Two sideways screws lock a cabinet's service panel shut. Each needs a fixed part to enter.

Datum: the outer face of the cabinet's side strip and that strip's inner edge.
- The strip is flat, steel and 34 mm wide.
- The M4 screw's axis runs across the strip, 22.4 mm above its face.
- Locked, its tip reaches the inner edge. Backed out eight turns, the tip is 5.6 mm outward and must be clear.
- The screw's own nut starts 6 mm outward. Its lug reaches down to 12 mm above the strip.
- The panel's skin is 44 mm above the strip, and its side wall 32 mm outward.
- Allow 1.5 mm misalignment in any direction around the screw.
- Someone may pull the panel with 100 N at each catch.
- Dry indoor use; 2,000 a year.

An upright plate with a round hole catches the screw without needing a matching thread. The keeper is an angle in 2 mm DC01, laser cut, folded, welded to the strip and powder coated.

Its upright stands 2.5 to 4.5 mm outward from the strip's inner edge. The locked screw passes through by 2.5 mm. After eight turns, its tip clears the plate by 1.1 mm.

The 8 mm hole gives an M4 screw 2 mm of play all round, more than the 1.5 mm required. The upright is 31.4 mm high, leaving 5 mm of metal beyond the hole. A 100 N pull shears two 5 x 2 mm paths, so stress is 5 MPa.

The 18 mm foot points outward under the screw's lug and stays on the strip. The 24 mm length gives the hole 8 mm of metal on either side.

The part in CadQuery (millimetres):

```python
"""Catch keeper.

z = 0 is the strip's outer face. x = 0 lies 2.5 mm outward from the strip's inner edge, and +x points outward.
"""

from math import cos, radians, sin
import cadquery as cq

THIN = 1.2
THICK = 2
SLOPE = 7
GUIDE_H = 23
JAMB_Z = GUIDE_H + THIN
PANEL_FACE = 92
CATCH_Y = -181
KEEPER_HOLE = 8

CATCH_H = (PANEL_FACE - JAMB_Z + CATCH_Y * sin(radians(SLOPE)) - THIN * cos(radians(SLOPE))) / (1 + cos(radians(SLOPE)))


def angle_bar(t, foot, leg, length):
    """A folded angle along y: its foot lies on z = 0 toward +x, its leg stands on x = 0."""
    return (
        cq.Workplane("XZ")
        .polyline([(0, leg), (0, 0), (foot, 0), (foot, t), (t, t), (t, leg)])
        .close()
        .extrude(length / 2, both=True)
        .edges(cq.selectors.NearestToPointSelector((t, 0, t)))
        .fillet(t)
        .edges(cq.selectors.NearestToPointSelector((0, 0, 0)))
        .fillet(2 * t)
    )


height = CATCH_H
edge = 9
hole = KEEPER_HOLE

keeper_hole = (
    cq.Workplane("YZ", origin=(0, 0, height))
    .circle(hole / 2)
    .extrude(2 * THICK, both=True)
)

result = angle_bar(THICK, 18, height + edge, 24).cut(keeper_hole)
```
